Each finger of a robot gripper is moved by a small ball bearing, 3 x 10 x 4 mm, that runs in a slanting slot. This part holds the bearing away from the finger's steel strip, which has an M3 thread on the bearing's axis. The slotted plate is 4 mm thick, its near face lies 8.5 mm from the strip, and the slot is 10.1 mm wide. The bearing's outer ring must turn freely; its inner ring is about 5.2 mm across. The slot pushes sideways on the bearing with 50 N in normal use and 94 N at the peak, in both directions. One gripper has two such places, which makes 100 pieces a year.

A stepped stud would do, but a plain tube with a long M3 screw through bearing and post is simpler and clamps everything against the strip.

The outside is 5 mm, so the end face touches only the inner ring, and the bore is 3.2 mm for the screw. At 9 mm long the post sets the bearing over 3.5 mm of the plate's thickness.

The joint must not gape under the side load. At the bearing's middle, 11 mm out, 94 N makes 1,030 N mm. With 1.5 kN of screw tension, a ring of 5 and 3.2 mm starts to open at 1,500 × 0.88 = 1,320 N mm, so it stays shut. That tension presses the 11.6 mm² ring with 129 MPa, and the peak load raises this to about 230 MPa at one edge, which leaves 303 stainless little in reserve. The post is drilled and parted from 5 mm bar, and its outside needs no cut.

The part in build123d (millimetres):

```python
"""Roller post."""

from build123d import *

ROLLER_POST_H = 9


def outline(points, plane=Plane.XY, ease=fillet):
    """A face through corners (x, y); a third value rounds that corner."""
    with BuildSketch(plane) as sketch:
        Polygon(*[p[:2] for p in points], align=None)
        for x, y, size in (p for p in points if len(p) > 2):
            ease(sketch.vertices().sort_by_distance((x, y, 0))[0], size)
    return sketch.sketch


def section(points):
    """Half of a turned piece: corners (diameter, z); a third value chamfers that corner."""
    return outline([(p[0] / 2, *p[1:]) for p in points], Plane.XZ, chamfer)


with BuildPart() as piece:
    revolve(section([(3.2, 0), (5, 0), (5, ROLLER_POST_H), (3.2, ROLLER_POST_H)]), Axis.Z)

result = piece.part
```
